Design one leaf that makes both halves of a small butt hinge; each drum door has two hinges, so 120,000 leaves a year.

Datum is the hinge axis. The pin is 1.5 mm in diameter and the hinge may be up to 30 mm long. Each leaf sits on a flat steel strip 5 mm wide, whose near edge is 0.6 mm from the axis, measured along the strip's face. The axis may stand up to 2 mm above that face. The door must swing well past 180°.

Worst load is 10 N on one hinge, from food lying on the door. The hinge works in fat at 220 °C and must stay free after cooling. It also has to locate the door lengthwise.

A curled knuckle needs no second piece, so the leaf is 0.6 mm 304 from a progressive die.

Two knuckles, each 6.2 mm long, sit off-centre at -9.9 and 3.3 mm along the 26 mm leaf. Turn a second leaf end for end and its knuckles fall in the gaps with 0.4 mm between them. That locates the door lengthwise and needs only one tool.

The bore is 1.7 mm, 0.2 mm over the pin, so that baked fat doesn't seize it. The curl runs 280° and puts the axis 1.45 mm above the strip. With 5 N on each knuckle, the curl sees 5 x 1.15 / 0.37 mm³ = 15.5 MPa.

The flat plate runs from 1.7 to 5.5 mm off the axis, within the strip. Starting at 1.7 mm, it clears the partner's knuckles, whose outer radius is 1.45 mm. The free corners are rounded to 1 mm.

CAD program (CadQuery, mm):

```python
"""Hinge leaf. The pin's axis is x; the leaf lies toward +y."""

from math import cos, radians, sin
import cadquery as cq

FITTING = 0.6  # sheet thickness of the leaf
PIN_HOLE = 1.7
CURL_R = PIN_HOLE / 2
HINGE_L = 26
KNUCKLES = 4
KNUCKLE_GAP = 0.4
LEAF_W, LEAF_CORNER, LEAF_CURL, LEAF_NOTCH = 5.5, 1, 280, 1.7
LEAF_Z = FITTING + CURL_R  # pin above the leaf's back
KNUCKLE_L = (HINGE_L + KNUCKLE_GAP) / KNUCKLES - KNUCKLE_GAP
KNUCKLE_X = [(KNUCKLE_L - HINGE_L) / 2 + k * (KNUCKLE_L + KNUCKLE_GAP) for k in range(0, KNUCKLES, 2)]


def on_curl(radius, turn):
    """Point of the curl's section, turn degrees on from where it leaves the flat."""
    angle = radians(-90 - turn)
    return radius * cos(angle), radius * sin(angle)


leaf = (
    cq.Workplane("XY", origin=(0, LEAF_NOTCH, -LEAF_Z))
    .box(HINGE_L, LEAF_W - LEAF_NOTCH, FITTING, centered=(True, False, False))
    .edges("|Z and >Y")
    .fillet(LEAF_CORNER)
)

for x in KNUCKLE_X:
    knuckle = (
        cq.Workplane("YZ", origin=(x, 0, 0))
        .moveTo(LEAF_NOTCH, -LEAF_Z)
        .lineTo(0, -LEAF_Z)
        .threePointArc(on_curl(LEAF_Z, LEAF_CURL / 2), on_curl(LEAF_Z, LEAF_CURL))
        .lineTo(*on_curl(CURL_R, LEAF_CURL))
        .threePointArc(on_curl(CURL_R, LEAF_CURL / 2), (0, -CURL_R))
        .lineTo(LEAF_NOTCH, -CURL_R)
        .close()
        .extrude(KNUCKLE_L / 2, both=True)
    )
    leaf = leaf.union(knuckle)

result = leaf
```
